The robot's body cover is two 3 mm ABS shells, front and rear, which meet on each flank with a 1 mm gap. Left alone, the long edges wander. Design one part, used on both flanks, that stays with the front shell and holds the rear one in line, yet lets it come off.

From the robot's axis, the outside of the flank stands at these distances:

| Height, mm | 368 | 416 | 465 | 514 | 620 | 800 | 950 | 1,050 | 1,130 |
|---|---|---|---|---|---|---|---|---|---|
| Out, mm | 252.5 | 228 | 209 | 196 | 178 | 166 | 170 | 174 | 173 |

The rear shell has M3 screws at heights 609 and 849, 8 mm behind the seam's middle and square to the skin. The only loads are hands and cleaning. 300 a year.

It has to follow a flank that swings in by 86 mm and out again, so a straight bar won't do. I form it from ABS sheet over a ridge with the flank's own curve. ABS also lets it be solvent welded to the front shell, with no screw heads showing there.

The strip is 30 mm wide, half under each shell, and runs from 372 to 1,120 mm, almost the whole seam. Its outer face lies 3.1 mm under the skin: the shell's 3 mm and 0.1 mm for the weld. The rear edge therefore lands on the same surface as the front one. With equal walls the two come out level within 0.1 mm at the screws, but formed 3 mm walls easily differ by 10%, or 0.3 mm, so I reckon with a step of up to 0.4 mm. Over the last 237 mm below the screws and 271 mm above them, the strip keeps the rear edge from sinking in, but only the shell's own stiffness keeps it from standing out. I measure the step at both ends on the first pair of shells, before more are formed.

It is 4 mm thick, enough for 4 mm long heat-set M3 inserts, so the rear shell can be taken off again and again. The 3.8 mm insert holes are drilled on both sides of the middle. Only one pair is used on each flank, but one part then fits left and right.

CAD program (CadQuery, mm):

```python
"""Seam strip. Solvent welded into the front torso shell, it laps the rear one and takes its screws. It is drilled for either flank."""

import math
import cadquery as cq

INSERT_HOLE = {3: 3.8, 4: 4.8}  # the knurls of heat-set inserts melt into these
WALL = 3  # plastic covers


def tan(angle):
    return math.tan(math.radians(angle))


BASE_R = 254
TORSO_ROWS = [(368, 252.5, 252.5, 2), (416, 228, 228, 2), (465, 209, 208, 2), (514, 196, 192, 2.05), (620, 178, 168, 2.2),
              (800, 166, 150, 2.5), (950, 170, 143, 2.9), (1050, 174, 129, 3), (1130, 173, 100, 3)]
TORSO_LEAN = 0.025
SEAM_STRIP_W, SEAM_STRIP_T, SEAM_STRIP_Z, GLUE = 30, 4, (372, 1120), 0.1
SEAM_SCREW_Y, SEAM_SCREW_ROWS = 8, (6, 12)


def smooth(rows, count):
    """Rows at even steps, on curves that pass through the given ones and never overshoot them."""
    steps = [b[0] - a[0] for a, b in zip(rows, rows[1:])]
    run = [sum(steps[:k]) for k in range(len(rows))]
    rates = [[(v - u) / h for u, v in zip(a, b)] for a, b, h in zip(rows, rows[1:], steps)]
    slopes = [rates[0], *([2 * p * q / (p + q) if p * q > 0 else 0 for p, q in zip(a, b)] for a, b in zip(rates, rates[1:])), rates[-1]]
    out = []
    for i in range(count):
        s = run[-1] * i / (count - 1)
        k = min(sum(r <= s for r in run), len(steps)) - 1
        h, t = steps[k], (s - run[k]) / steps[k]
        out.append([(1 + 2 * t) * (1 - t) ** 2 * a + t * (1 - t) ** 2 * h * p + t * t * (3 - 2 * t) * b + t * t * (t - 1) * h * q
                    for a, b, p, q in zip(rows[k], rows[k + 1], slopes[k], slopes[k + 1])])
    return out


def on_oval(n, turn):
    """A point of the unit oval of fullness n: 2 is a circle, 3 is full."""
    c, s = math.cos(turn), math.sin(turn)
    r = (abs(c) ** n + abs(s) ** n) ** (-1 / n)
    return r * c, r * s


def on_torso(row, turn):
    """A point of the torso's outline. It leans in from the seam, for draft."""
    z, a, b, n = row
    u, v = on_oval(n, turn)
    return cq.Vector(a * u - math.copysign(1, u) * TORSO_LEAN * b * v * (1 - v) ** 3, -b * v, z)


def torso_normal(before, row, after, turn):
    rise = on_torso(after, turn) - on_torso(before, turn) if before else cq.Vector(0, 0, 1)
    return rise.cross(on_torso(row, turn + 0.001) - on_torso(row, turn - 0.001)).normalized()


def torso_section(before, row, after, wall, count=18):
    """Half a section of the torso, one wall's thickness inside the skin."""
    points = []
    for turn in (math.pi * k / count for k in range(count + 1)):
        normal = torso_normal(before, row, after, turn)
        level = cq.Vector(normal.x, normal.y, 0)
        points.append(on_torso(row, turn) - level * (wall / level.Length ** 2))
    return cq.Wire.assembleEdges([cq.Edge.makeSpline(points, parameters=list(range(count + 1))),
                                  cq.Edge.makeLine(points[-1], points[0])])


TORSO_SECTIONS = smooth(TORSO_ROWS, 20)


def seam_places():
    """For the insert holes before the seam: on the skin of the flank at +x, facing out. Their mirror images behind the seam meet the rear shell's screws."""
    places = []
    for k in SEAM_SCREW_ROWS:
        before, row, after = TORSO_SECTIONS[k - 1:k + 2]
        turn = SEAM_SCREW_Y / row[2]
        places.append(cq.Plane(on_torso(row, turn), normal=torso_normal(before, row, after, turn)))
    return places


def torso_body(wall=0):
    rows = [list(row) for row in TORSO_SECTIONS]
    rows[0][0] -= wall * tan(13)  # the crease above the rim
    sections = [torso_section(rows[k - 1] if k else None, row, rows[min(k + 1, len(rows) - 1)], wall) for k, row in enumerate(rows)]
    return cq.Workplane(obj=cq.Solid.makeLoft(sections))


low, high = SEAM_STRIP_Z
strip = (
    cq.Workplane("XY", origin=(0, -SEAM_STRIP_W / 2, low))
    .box(BASE_R, SEAM_STRIP_W / 2, high - low, centered=False)
    .intersect(torso_body(WALL + GLUE))
    .cut(torso_body(WALL + GLUE + SEAM_STRIP_T))
)
for place in seam_places():
    strip = strip.cut(cq.Workplane(place).circle(INSERT_HOLE[3] / 2).extrude(-2 * (WALL + SEAM_STRIP_T)))

result = strip.mirror("XZ", union=True)
```
